- A small door in a crane's side panel, over the battery isolator; opened by hand, often in gloves.
- Datum: the hinge axis at the hinge's mid-height; x toward the free side, z up.
- Opening in the panel: x = 16 to 220, top at z = 67, bottom sloping from z = −65 at the hinge side to −89. The panel is cut back round the hinge's nuts.
- Hinge leaf: two M5 screws at x = 17, z = ±13, with clinch nuts behind.
- Latch: quarter-turn, for a 22 mm hole; its cam grips behind the panel 26 to 44 mm from its centre.
- The panel is flat up to z = 90, and has screw heads below z = −130.
- Rain runs down the panel.
- 150 a year.

A lid that lies on the panel sheds rain better at its sides and foot than one set flush in the opening, and needs no close fit. So I let it overlap the opening by 14 mm all round, except beside the hinge's nuts. That makes it 232 mm wide, with a bottom edge that follows the slope, and 10 mm corners.

At the top the lap faces the wrong way: water that runs down the panel meets the lid's edge and creeps in behind it, over the isolator, and nothing in a flat lid stops it. So I've asked the panel's designer for a rubber drip strip above the lid, 250 mm long, 6 mm wide and standing 6 mm out, glued on at z = 83 to 89 and x = −7 to 243. The lid ends at z = 81 and is 2 mm thick, so it swings clear below the strip, and the water drips off in front of it.

It carries only itself, about 0.6 kg, and the latch. Flat 2 mm DC01 is stiff enough at that size without folds, so it is one laser cut and a powder coat.

Two 6.4 mm holes take the clinch nuts, which give the hinge screws a thread that thin sheet can't. The 22.3 mm latch hole is at x = 192, 28 mm from the opening's free edge. There the cam reaches behind the panel with 16 mm to spare.

The part in OpenSCAD (millimetres):

```openscad
// Hatch. Covers the battery isolator.
//
// Drawn where it sits on the crane: x from the front axle, z from the ground. The hinge axis is at x = 658, z = 605, and y = 0 is the panel's outer face.

$fn = 96;

CLINCH = 6.4;  // self-clinching nut M5: shank
COVER_T = 2;
HATCH = [[660, 686], [892, 686], [892, 500], [660, 528]];
HATCH_R = 10;
HATCH_HINGE = [658, 605];
HATCH_KNOB = [850, 592];
KNOB_HOLE = 22.3;
HINGE_HOLES = [[17, -13], [17, 13]];

// A polygon with its corners rounded.
module outline(points, r) {
    offset(r = r) offset(delta = -r) polygon(points);
}

module holes(d, spots) {
    for (p = spots) translate(p) circle(d = d);
}

module hatch() {
    translate([0, COVER_T, 0])
        rotate([90, 0, 0])
            linear_extrude(height = COVER_T)
                difference() {
                    outline(HATCH, HATCH_R);
                    holes(CLINCH, [for (h = HINGE_HOLES) HATCH_HINGE + h]);
                    holes(KNOB_HOLE, [HATCH_KNOB]);
                }
}

hatch();
```
